- Keeps the gripping wall of an air-driven silicone finger from stretching, so that the finger bends when its back lengthens.
- It lies flat in a bonded joint between finger and sole. Datum: the finger's seat, z = 0, measured down along the joint.
- A metal clamp shows its edge in the joint from z = -1.6 to -5.6; the strip must be tied to it.
- The air chambers lie between about z = -8 and -26, and the joint ends at z = -30.
- Room: the finger is 11 mm wide at the top and 10 mm at z = -30, and needs bare silicone on both sides for the bond. The sole's wall is 1.5 mm thick between its upper ribs, and less toward its rounded edges.
- Pull: up to 46 N from 250 kPa in the chambers.
- Bends 20° each way at every pick.
- Made for food machinery: 2,000 a year.

What is wanted is a thing that bends like paper and does not stretch. Glass cloth does both, and a silicone coating lets it bond into the joint. I cut it by laser along the warp, so that whole yarns run the length of the finger.

At 28 mm long, from z = -1 to -29, it runs past the clamp's edge and all the chambers and stops 1 mm before the joint ends. A width of 6.5 mm leaves silicone on both sides for the bond.

The cloth is 0.3 mm thick, a fifth of the sole's wall between the upper ribs. Under the full 46 N it carries 46 / (6.5 x 0.3) = 24 MPa. Over the clamp's 4 mm edge the bond has 26 mm², so it would see 1.8 MPa if it took the whole pull alone. That bond is the spot to test.

The part in build123d (millimetres):

```python
"""Strain strip. Fabric that keeps the gripping wall from stretching and ties it to the root clamp; origin at its upper end."""

from build123d import *

STRIP_W = 6.5
STRIP_T = 0.3
STRIP_L = 28

with BuildPart() as strip:
    Box(STRIP_T, STRIP_W, STRIP_L, align=(Align.MAX, Align.CENTER, Align.MAX))

result = strip.part
```
